Behind an actuator's body, one housing has to carry the motor, enclose the belt and support the screw's last bearing. Positions are from the screw axis and the body's rear face. The face has M5 threads on a 34 mm square, and a 36.96 mm spigot stands 6.5 mm out of it. Two 4.2 mm switch grooves, open to the body's sides, end at the face, 19.6 mm out to either side and 11.5 mm below the axis. The motor (NEMA 17: M3 on a 31 mm square, 22 mm pilot) sits 45 mm above, its flange 4.5 mm behind the face, and needs 1.5 mm of shift each way to fit the belt and tension it to 20 N a span. The belt runs from 11.2 to 17.2 mm round 18.6 mm pulleys, and must come off without removing the bearing. That bearing, 13 mm outside, lies from 18.8 to 23.8 mm and must take no thrust. A lid, hollow to 24.5 mm, closes the rear at 19.5 mm; its four M3 screws stand in pairs 40 mm apart, level with the screw axis and the motor axis. A motor cover, 43.6 mm wide inside, snaps on at 7.5 mm with 0.3 mm barbs, and a cable grommet has 3 mm pegs 9 mm apart, 18.3 mm above the motor axis. 4,000 a year.

With this many features on one wall, a die casting in A380 pays at 4,000 a year. The box is 46 x 91 mm, with 1.8 mm walls and a 2.5 mm floor. Both faces and both bores are machined in one set-up, so motor, spigot and bearing agree.

A 37 mm bore fits over the spigot. Raised pads carry the motor, whose screws pass through slots of 3.4 x 6.4 mm, giving 1.7 mm of shift each way.

The bearing sits in an arm that rises from the floor between the belt's two spans. Its ring is 17 mm across, smaller than the pulley, so the belt slips over it. The 13 mm seat has no shoulders, which leaves the outer ring free along the axis.

Round the body screws' heads the wall is relieved down to 1.1 mm, the thinnest place. Two lugs with a 0.7 mm groove catch the cover's barbs. The die opens in two halves.

The model, in FreeCAD:

```python
"""Belt box."""

import math
import FreeCAD as App
import Part
from FreeCAD import Vector

BELT_CENTRES = 45
EDGE = 0.4  # lead-in of the bore for the spigot
TAP_DRILL = {2: 1.6, 3: 2.5, 5: 4.2, 6: 5, 8: 6.8}
CLEARANCE = {2: 2.4, 3: 3.4, 5: 5.5, 6: 6.6, 8: 9}
DRILL_POINT = 140
BODY_W = 44
TUBE_FLATS = 43
CORNER_PITCH = 34
LOBE_R = 4.5
SWITCH_D = 4.2
SWITCH_AT = (19.6, -11.5)
SEAT_D = 37
END_BEARING = (6, 13, 5, 8.2)
END_SEAT_EDGE = 0.3
BOX_W, BOX_UNDER, BOX_OVER, BOX_R = 46, 23, 68, 4
BOSS_L, BOSS_UNDER, BOX_T, BOX_WALL, BOX_FLOOR = 7.5, 22, 12, 1.8, 2.5
BOX_H, BOX_MID = BOX_UNDER + BOX_OVER, (BOX_OVER - BOX_UNDER) / 2
RIM_Z, FLOOR_Z = BOSS_L + BOX_T, BOSS_L + BOX_FLOOR
DRAFT_OUT, DRAFT_IN, CAST_R, ROOT_R = 1.5, 3, 0.6, 0.5
BOX_SEAT_L, BOX_OPENING_D = 8.3, 30
HEAD_RELIEF_D, HEAD_RELIEF_DRAFT = 9.2, 2  # cast into the wall round the head of each box screw, which bears on the flat floor
PAD_T, PAD_W, PAD_CORNER, PILOT_HOLE_D, PILOT_RING_D, MOTOR_SLOT = 3, 42, 12.5, 25.5, 30, 6.4
LUG_SPAN, LUG_W, LUG_T, CATCH_GROOVE = 43.7, 14, 3, (0.7, 1.8)
PEG_D, PEG_PITCH, PEG_UP = 3, 9, 18.3  # for the grommet
ARM_W, ARM_RING_D, ARM_FROM, ARM_TO, ARM_ROOT = 11, 17, 18.5, 24, (13.5, 21)  # the belt passes over the ring
LID_SCREW_PITCH = 40
LID_BOSS_D = 6
LID_TAP = (7, 8)
MOTOR_PITCH = 31


def tan(degrees):
    return math.tan(math.radians(degrees))


def contour(discs, z, inset=0):
    """The wire at height z that runs counterclockwise round discs (x, y, r); it bends inward where r is negative."""
    normals = []
    for (x1, y1, r1), (x2, y2, r2) in zip(discs, discs[1:] + discs[:1]):
        slope = round((r1 - r2) / math.hypot(x2 - x1, y2 - y1), 12)
        normals.append(math.atan2(y2 - y1, x2 - x1) - math.acos(slope))
    arcs = []
    for i, (x, y, r) in enumerate(discs):
        start, end = normals[i - 1], normals[i]
        turn = (end - start) % (2 * math.pi) if r > 0 else -((start - end) % (2 * math.pi))
        arcs.append([
            Vector(x + (r - inset) * math.cos(a), y + (r - inset) * math.sin(a), z)
            for a in (start, start + turn / 2, start + turn)
        ])
    edges = []
    for i, arc in enumerate(arcs):
        last = arcs[i - 1][2]
        if last.distanceToPoint(arc[0]) > 1e-6:
            edges.append(Part.LineSegment(last, arc[0]).toShape())
        edges.append(Part.Arc(*arc).toShape())
    return Part.Wire(edges)


def drafted(discs, z, amount, taper):
    """A solid from the contour at z, which narrows by the taper."""
    inset = abs(amount) * tan(taper)
    return Part.makeLoft([contour(discs, z), contour(discs, z + amount, inset)], True, True)


def rounded(w, h, r, x=0, y=0):
    """The corner discs of a rounded rectangle, from the lower right."""
    i, k = w / 2 - r, h / 2 - r
    return [(x + i, y - k, r), (x + i, y + k, r), (x - i, y + k, r), (x - i, y - k, r)]


def tapped(m, depths, mouth):
    """A blind hole down from its mouth with the drill's point, and its thread at the major diameter."""
    r = TAP_DRILL[m] / 2
    point = r / tan(DRILL_POINT / 2)
    thread = Part.makeCylinder(m / 2, depths[0], mouth - Vector(0, 0, depths[0]))
    drill = Part.makeCylinder(r, depths[1], mouth - Vector(0, 0, depths[1]))
    tip = Part.makeCone(0, r, point, mouth - Vector(0, 0, depths[1] + point))
    return thread.multiFuse([drill, tip])


CORNERS = [(i * CORNER_PITCH / 2, k * CORNER_PITCH / 2) for i, k in ((1, 1), (-1, 1), (-1, -1), (1, -1))]
MOTOR_HOLES = [(i * MOTOR_PITCH / 2, k * MOTOR_PITCH / 2) for i, k in ((1, 1), (-1, 1), (-1, -1), (1, -1))]
PEGS = [(side * PEG_PITCH / 2, PEG_UP) for side in (-1, 1)]
LID_SCREWS = [(side * LID_SCREW_PITCH / 2, y) for side in (-1, 1) for y in (0, BELT_CENTRES)]


def box_outline(inset=0):
    """The outline that belt box and lid share at their seam."""
    return rounded(BOX_W - 2 * inset, BOX_H - 2 * inset, max(BOX_R - inset, 1.5), 0, BOX_MID)


def belt_room(z, depth, inset, boss_d):
    """The room for the belt in either casting, between the bosses of the lid screws."""
    corners = box_outline(inset)
    boss_x, boss_r, r = LID_SCREW_PITCH / 2 + 0.7, boss_d / 2 + 0.7, 1.6
    x = BOX_W / 2 - inset - r
    dy = math.sqrt((boss_r + r) ** 2 - (boss_x - x) ** 2)
    right = [corners[0]]
    for y in (0, BELT_CENTRES):
        right += [(x, y - dy, r), (boss_x, y, -boss_r), (x, y + dy, r)]
    right.append(corners[1])
    left = [(-x, y, r) for x, y, r in reversed(right)]
    room = drafted(right + left, z, depth, DRAFT_IN)
    return room.makeFillet(CAST_R, [e for e in room.Edges if abs(e.CenterOfMass.z - z - depth) < 0.01])


def box_room():
    hollow, deep = belt_room(RIM_Z, FLOOR_Z - RIM_Z, BOX_WALL, LID_BOSS_D), RIM_Z - FLOOR_Z
    reliefs = [
        Part.makeCone(HEAD_RELIEF_D / 2, HEAD_RELIEF_D / 2 + deep * tan(HEAD_RELIEF_DRAFT), deep, Vector(x, y, FLOOR_Z))
        for x, y in CORNERS
    ]
    return hollow.multiFuse(reliefs).removeSplitter()


def arm_prism():
    """The arm of the end bearing as seen along the screw, with its draft."""
    height = ARM_TO - BOX_SEAT_L
    spread = height * tan(DRAFT_IN)
    ring = Part.makeCone(ARM_RING_D / 2 + spread, ARM_RING_D / 2, height, Vector(0, 0, BOX_SEAT_L))
    top, foot = ARM_W / 2, ARM_W / 2 + spread
    section = Part.makePolygon([
        Vector(-foot, 0, BOX_SEAT_L),
        Vector(foot, 0, BOX_SEAT_L),
        Vector(top, 0, ARM_TO),
        Vector(-top, 0, ARM_TO),
        Vector(-foot, 0, BOX_SEAT_L),
    ])
    bar = Part.Face(section).extrude(Vector(0, ARM_ROOT[1] + 1, 0))
    return ring.fuse(bar).removeSplitter()


ARM_UNDERSIDE = [(ARM_ROOT[0], BOX_SEAT_L), (ARM_ROOT[0] - 0.5, ARM_FROM - 2.5), (ARM_ROOT[0] - 3, ARM_FROM), (-ARM_RING_D, ARM_FROM)]


def end_arm():
    """The arm that carries the end bearing."""
    side = ARM_UNDERSIDE[::-1] + [
        (ARM_ROOT[1], BOX_SEAT_L),
        (ARM_ROOT[1] - 0.5, ARM_FROM - 1),
        (ARM_ROOT[0], ARM_TO),
        (-ARM_RING_D, ARM_TO),
    ]
    points = [Vector(-ARM_RING_D, y, z) for y, z in side]
    arm = Part.Face(Part.makePolygon(points + points[:1])).extrude(Vector(2 * ARM_RING_D, 0, 0))
    bends = [
        e for e in arm.Edges
        if abs(e.CenterOfMass.x) < 0.01 and e.CenterOfMass.y > ARM_ROOT[0] - 0.01 and e.CenterOfMass.z > FLOOR_Z
    ]
    return arm.makeFillet(5, bends).common(arm_prism())


def motor_pads():
    """The discs round the pilot ring and the four motor pads, with fillets of 1 mm between them."""
    ring_r, r, fillet_r = PILOT_RING_D / 2, 2, 1
    inner = PAD_W / 2 - PAD_CORNER
    low, high = inner + r, PAD_W / 2 - r
    near = inner - fillet_r
    far = math.sqrt((ring_r + fillet_r) ** 2 - near ** 2)
    quarter = [
        (0, 0, ring_r),
        (far, near, -fillet_r),
        (high, low, r),
        (high, high, r),
        (low, high, r),
        (near, far, -fillet_r),
    ]
    discs = []
    for c, s in ((1, 0), (0, 1), (-1, 0), (0, -1)):
        discs += [(c * x - s * y, s * x + c * y + BELT_CENTRES, r) for x, y, r in quarter]
    return discs


def belt_box_casting():
    """The belt box before its holes are cut."""
    box = drafted(box_outline(), RIM_Z, -BOX_T, DRAFT_OUT)

    # boss toward the body
    boss = rounded(BODY_W, TUBE_FLATS / 2 + BOSS_UNDER, LOBE_R, 0, (TUBE_FLATS / 2 - BOSS_UNDER) / 2)
    box = box.fuse(drafted(boss, BOSS_L, -BOSS_L, DRAFT_OUT)).removeSplitter()

    # run-outs of the switch grooves
    half, r = (BODY_W - 2 * SWITCH_AT[0] - 1) / 2, (SWITCH_D - 0.6) / 2
    for x in (-BODY_W / 2, BODY_W / 2):
        slot = [(x - half, SWITCH_AT[1], r), (x + half, SWITCH_AT[1], r)]
        box = box.cut(drafted(slot, BOSS_L - 2, -BOSS_L, -DRAFT_IN))

    # motor pads, pilot ring, and lugs for the cover's barbs
    pads = [motor_pads()]
    for side in (-1, 1):
        pads.append(rounded(LUG_T, LUG_W, 0.8, side * (LUG_SPAN - LUG_T) / 2, BELT_CENTRES))
    box = box.multiFuse([drafted(pad, BOSS_L, -PAD_T, DRAFT_OUT) for pad in pads]).removeSplitter()

    front = [f for f in box.Faces if abs(f.CenterOfMass.z - BOSS_L) < 0.01][0]
    roots = [e for wire in front.Wires if not wire.isSame(front.OuterWire) for e in wire.Edges]
    box = box.makeFillet(ROOT_R, roots)

    box = box.cut(box_room())
    box = box.cut(Part.makeCylinder(SEAT_D / 2, BOX_SEAT_L + 1, Vector(0, 0, -1)))
    box = box.cut(Part.makeCone(BOX_OPENING_D / 2, (BOX_OPENING_D - 0.3) / 2, FLOOR_Z + 1 - BOX_SEAT_L, Vector(0, 0, BOX_SEAT_L)))
    box = box.cut(Part.makeCone(PILOT_HOLE_D / 2 + 0.4, PILOT_HOLE_D / 2, BOSS_L, Vector(0, BELT_CENTRES, FLOOR_Z - BOSS_L)))
    return box.fuse(end_arm()).removeSplitter()


box = belt_box_casting()
box = box.cut(Part.makeCone(SEAT_D / 2 + EDGE, SEAT_D / 2, EDGE))

seat = END_BEARING[1]  # the outer ring floats in it: the two main bearings alone take the thrust
box = box.cut(Part.makeCylinder(seat / 2, ARM_TO - ARM_FROM, Vector(0, 0, ARM_FROM)))
box = box.cut(Part.makeCone(seat / 2, seat / 2 + END_SEAT_EDGE, END_SEAT_EDGE, Vector(0, 0, ARM_TO - END_SEAT_EDGE)))

for x, y in CORNERS:
    box = box.cut(Part.makeCylinder(CLEARANCE[5] / 2, RIM_Z + 1, Vector(x, y, -1)))
for x, y in LID_SCREWS:
    box = box.cut(tapped(3, LID_TAP, Vector(x, y, RIM_Z)))

# the slots let the motor shift to tension the belt
slot_r = CLEARANCE[3] / 2
shift = MOTOR_SLOT / 2 - slot_r
for x, y in MOTOR_HOLES:
    slot = [(x, y + BELT_CENTRES - shift, slot_r), (x, y + BELT_CENTRES + shift, slot_r)]
    box = box.cut(Part.Face(contour(slot, 0)).extrude(Vector(0, 0, FLOOR_Z)))
for x, y in PEGS:
    box = box.cut(Part.makeCylinder(PEG_D / 2, FLOOR_Z, Vector(x, y + BELT_CENTRES, 0)))

for side in (-1, 1):
    corner = Vector(side * LUG_SPAN / 2 - CATCH_GROOVE[0], BELT_CENTRES - (LUG_W + 1) / 2, BOSS_L - CATCH_GROOVE[1])
    box = box.cut(Part.makeBox(2 * CATCH_GROOVE[0], LUG_W + 1, CATCH_GROOVE[1], corner))

result = box.removeSplitter()
Part.show(result)
```
